A weapon disc must be joined to its upright shaft. Datum: the shaft's axis and the top of the lower bearing's inner ring; z up.

- Ring: 44.5 across. Its set screws, centred 5.2 below the top, must stay within reach.
- Shaft: 34.96, with a key 10 wide that stands 3 out.
- Disc: underside at z = 13.1, 12.7 thick, bore 60 with a 0.5 chamfer at its lower edge, six 11 mm holes on a 100 circle for M10 × 25 screws from above.
- Belt pulley: rests on your part at z = 34.8. Two 6 mm dowels stand 5 out of its underside, 24 from the axis, at right angles to the key.

For a belt change the shaft is drawn out upwards. Disc and pulley must then stay centred, with their keyways in line. The drive gives 23 N m; a crash can push the disc sideways with 21 kN. One is needed each year.

Everything here must share one axis, so pilot, flange and bore are turned in one chucking, from 42CrMo4 bar.

A flange 124 mm across and 12 mm thick carries the disc from below. Its six M10 threads engage over the full 12 mm. A 59.9 mm pilot centres the disc and takes the crash load: 21,000/(59.9 × 12.2) = 29 MPa. The pilot rises 9 mm above the disc and forms the pulley's seat.

The 35 mm bore has a broached keyway. The drive's 23 N m puts only 1.3 kN on the key.

For the belt change, a lip 2 mm deep and 44.7 mm inside drops over the bearing's ring and holds the hub centred without the shaft. It ends 3.2 mm above the centres of the set screws, so a key still reaches them. Two 6.2 mm holes take the pulley's dowels, so the keyways stay in line and the shaft goes straight back in.

CAD program (OpenSCAD, mm):

```openscad
// Disc hub.

$fn = 96;

LEAD_IN = 0.5;  // chamfer on shaft ends and bores
PILOT_PLAY = 0.1;  // taken off a spigot in a milled bore
FRAME_Z = 32;
PLATE_T = 15;
DISC_T = 12.7;
DISC_TOP = 113;
DISC_Z = DISC_TOP - DISC_T;
UNIT_H = 40.2;
UNIT_RING = 44.5;
LOWER_UNIT_Z = FRAME_Z + PLATE_T;
SEAT_Z = LOWER_UNIT_Z + UNIT_H;
SEAT_D = 35;
KEY_W = 10;
KEYWAY_TO = SEAT_D / 2 + 3.3;
HUB_PILOT = 60;
HUB_CIRCLE = 100;
HUB_BOLTS = 6;
HUB_D = 124;
HUB_T = 12;
HUB_TOP = 122;
HUB_LIP_D = 54;
HUB_LIP = 2;  // centres the disc on the lower bearing while the shaft is out
PULLEY_DOWEL_CIRCLE = 48;
PULLEY_DOWEL_OUT = 5;
PULLEY_DOWEL_HOLE = 6.2;

eps = 0.01;

// Children repeated on a bolt circle.
module bolt_circle(d, count, start = 0) {
    for (k = [0 : count - 1])
        rotate([0, 0, start + 360 * k / count])
            translate([d / 2, 0, 0])
                children();
}

// What a drill takes out, going down from z = 0, with its 118 degree point.
module drilled(d, depth) {
    tip = d / 2 / tan(59);
    rotate_extrude()
        polygon([[0, eps], [d / 2, eps], [d / 2, -depth], [0, -depth - tip]]);
}

// The broached way in a bore, on +x.
module keyway(width, to, z, length) {
    translate([0, -width / 2, z - eps])
        cube([to, width, length + 2 * eps]);
}

module disc_hub_profile() {
    bore = SEAT_D / 2;
    pilot = (HUB_PILOT - PILOT_PLAY) / 2;
    flange = DISC_Z - SEAT_Z;
    top = HUB_TOP - SEAT_Z;
    c = LEAD_IN;
    under = flange - HUB_T;
    socket = UNIT_RING / 2 + PILOT_PLAY;
    lip = HUB_LIP_D / 2;
    polygon([
        [socket + c, -HUB_LIP], [lip, -HUB_LIP], [lip, under],
        [HUB_D / 2, under], [HUB_D / 2, flange], [pilot, flange],
        [pilot, top - 1], [pilot - 1, top],
        [bore + c, top], [bore, top - c], [bore, c], [bore + c, 0],
        [socket, 0], [socket, c - HUB_LIP]
    ]);
}

difference() {
    rotate_extrude($fn = 192)
        disc_hub_profile();

    keyway(KEY_W, KEYWAY_TO, 0, HUB_TOP - SEAT_Z);

    bolt_circle(HUB_CIRCLE, HUB_BOLTS, 30)
        translate([0, 0, -HUB_LIP])
            cylinder(d = 10, h = HUB_TOP - SEAT_Z + HUB_LIP);

    translate([0, 0, HUB_TOP - SEAT_Z])
        bolt_circle(PULLEY_DOWEL_CIRCLE, 2, 90)
            drilled(PULLEY_DOWEL_HOLE, PULLEY_DOWEL_OUT + 1);
}
```
